Design the eye that ties an actuator's load cell to a robot's clevis pin. Peak load is 8,000 N, pulling or pushing; 2,500 N comes back millions of times.

Everything counts from the pin centre along the axis. The eye holds a spherical bearing, 14 mm outside with a race 4 mm wide and a ball 6 wide. The clevis ears are 10 mm apart and reach 10 mm toward the cell; there is 12 mm of room behind the pin, and the pin may tilt 5°. The load cell has a recess 14 mm across from 12 to 15.3 mm, then an M10 × 1 thread to 25 mm. A shim ring, 14 × 10 and nominally 0.3 thick, lies on the recess's floor to set the eye's angle. The eye is tightened to 18 N m. Used indoors. Yearly need: 500.

Little metal fits round a 14 mm race in this clevis, so strength has to come from the steel: 42CrMo4 at 40 HRC. The eye is turned whole about its shank, flatted on the mill, hardened, and its bearing seat ground.

It is 4.5 mm thick, enough to hold the 4 mm race against a thin lip. Tilted 5° it reaches 3.1 mm from the middle, inside the ears' 5. The head is 19.5 mm across; beside the bore about 24 mm² remain, which is 330 MPa mean at 8,000 N. The bore's edge sees much more, by estimate up to 910 MPa, and needs a pull test.

A neck 9 mm wide leads to the collar, with a 3.5 mm blend above and a 1 mm root, because the repeated load would start a crack at a sharp corner. The 13.92 mm collar centres in the recess. Behind it a round undercut lets the M10 × 1 shank seat fully; it leaves 57 mm², or 141 MPa from the load alone. Tightening to 18 N m adds about 9 kN of pull, so with the twist the undercut may see about 400 MPa, well below the steel's yield of some 1,100. The tightening torque also passes through the neck, 9 mm wide and 4.5 thick, and twists it harder: about 420 MPa of shear, which counts as some 730 of pull, still below yield.

The model, in build123d:

```python
"""Rear eye. Round, on a short neck."""

import math
from build123d import *

DISH_AT = 12
EYE_T, REAR_EYE_D, NECK_D, NECK_BLEND = 4.5, 19.5, 9, 3.5
EYE_ROOT = 1  # the flats and the neck meet the collar with this radius
REAR_COLLAR_D = 14
RACE_D = 14
RACE_W = 4
PILOT_PLAY = 0.08
PRESS = 0.02
EDGE = 0.3
UNDERCUT_R = 0.75
EYE_THREAD = 10
REAR_SHANK = 10
REAR_SEAT_AT = 15.3
SHIM_T = 0.3
RACE_LIP_D = 13.4  # the eye is hardened to 40 HRC; the race is pressed in with retaining compound until its chamfer meets this lip


def eye_outline(shank, collar_d, collar_from, collar_to):
    """Collar and fine-threaded shank, counted from the eye's centre."""
    tip = collar_to + shank
    return ([(collar_d, collar_from, EDGE), (collar_d, collar_to, EDGE), (EYE_THREAD, collar_to), (EYE_THREAD, tip, 0.7)],
            [(0, collar_from), (0, tip)])


REAR_EYE = eye_outline(REAR_SHANK, REAR_COLLAR_D - PILOT_PLAY, DISH_AT, REAR_SEAT_AT - SHIM_T)
REAR_BLEND_R = NECK_D / 2 + NECK_BLEND
REAR_BLEND = (REAR_BLEND_R, math.sqrt((REAR_EYE_D / 2 + NECK_BLEND) ** 2 - REAR_BLEND_R ** 2))
REAR_FLANK = math.atan2(REAR_BLEND[1], REAR_BLEND_R)
RACE_SEAT_D = RACE_D - PRESS  # M7
RACE_SEAT = [(RACE_LIP_D / 2, -EYE_T / 2), (RACE_LIP_D / 2, -RACE_W / 2), (RACE_SEAT_D / 2, EDGE - RACE_W / 2),  # (radius, x)
             (RACE_SEAT_D / 2, EYE_T / 2 - EDGE), (RACE_SEAT_D / 2 + EDGE, EYE_T / 2)]


def corners(outlines, zero=0):
    """The half section as (radius, z), with its chamfers cut."""
    ring = outlines[0] + outlines[1][::-1]
    points = [Vector(d / 2, z - zero) for d, z, *_ in ring]
    cut = []
    for k, (point, corner) in enumerate(zip(points, ring)):
        sides = (points[k - 1], points[(k + 1) % len(points)])
        cut += [point + (side - point).normalized() * corner[2] for side in sides] if len(corner) > 2 else [point]
    return [(p.X, p.Y) for p in cut]


def along(start, length, angle):
    return start[0] + length * math.cos(angle), start[1] + length * math.sin(angle)


def undercut_section(outlines, zero, d, shoulder):
    """The half section, with a round undercut in that diameter in front of a shoulder."""
    with BuildSketch(Plane.XZ) as sketch:
        Polygon(*corners(outlines, zero), align=None)
        with Locations((d / 2, shoulder - zero + UNDERCUT_R)):
            Circle(UNDERCUT_R, mode=Mode.SUBTRACT)
    return sketch.sketch


def make_eye(outline, head):
    """Round about its shank, then flatted and bored for the spherical bearing; the pin lies along x."""
    (collar_d, collar_from, _), (_, collar_to, _), *_ = outline[0]
    with BuildPart() as part:
        revolve(head, Axis.Z)
        with BuildSketch(Plane.XZ):
            with Locations((EYE_T / 2, collar_from)):
                RectangleRounded(collar_d, 2 * collar_d, EYE_ROOT, align=(Align.MIN, Align.MAX))
            mirror(about=Plane.YZ)
        extrude(amount=collar_d, both=True, mode=Mode.SUBTRACT)
        revolve(undercut_section(outline, 0, EYE_THREAD, collar_to), Axis.Z)
        with BuildSketch():
            Polygon((-EYE_T / 2, 0), *[(x, r) for r, x in RACE_SEAT], (EYE_T / 2, 0), align=None)
        revolve(axis=Axis.X, mode=Mode.SUBTRACT)
    return part.part


radius, neck = REAR_EYE_D / 2, (NECK_D / 2, REAR_BLEND[1])
blend_start = along((0, 0), radius, REAR_FLANK)
root = (NECK_D / 2, DISH_AT - EYE_ROOT), (NECK_D / 2 + EYE_ROOT, DISH_AT)
with BuildSketch(Plane.XZ) as head:
    with BuildLine():
        ThreePointArc((0, -radius), (radius, 0), blend_start)
        RadiusArc(blend_start, neck, NECK_BLEND)
        Line(neck, root[0])
        RadiusArc(*root, EYE_ROOT)
        Polyline(root[1], (0, DISH_AT), (0, -radius))
    make_face()

result = make_eye(REAR_EYE, head.sketch)
```
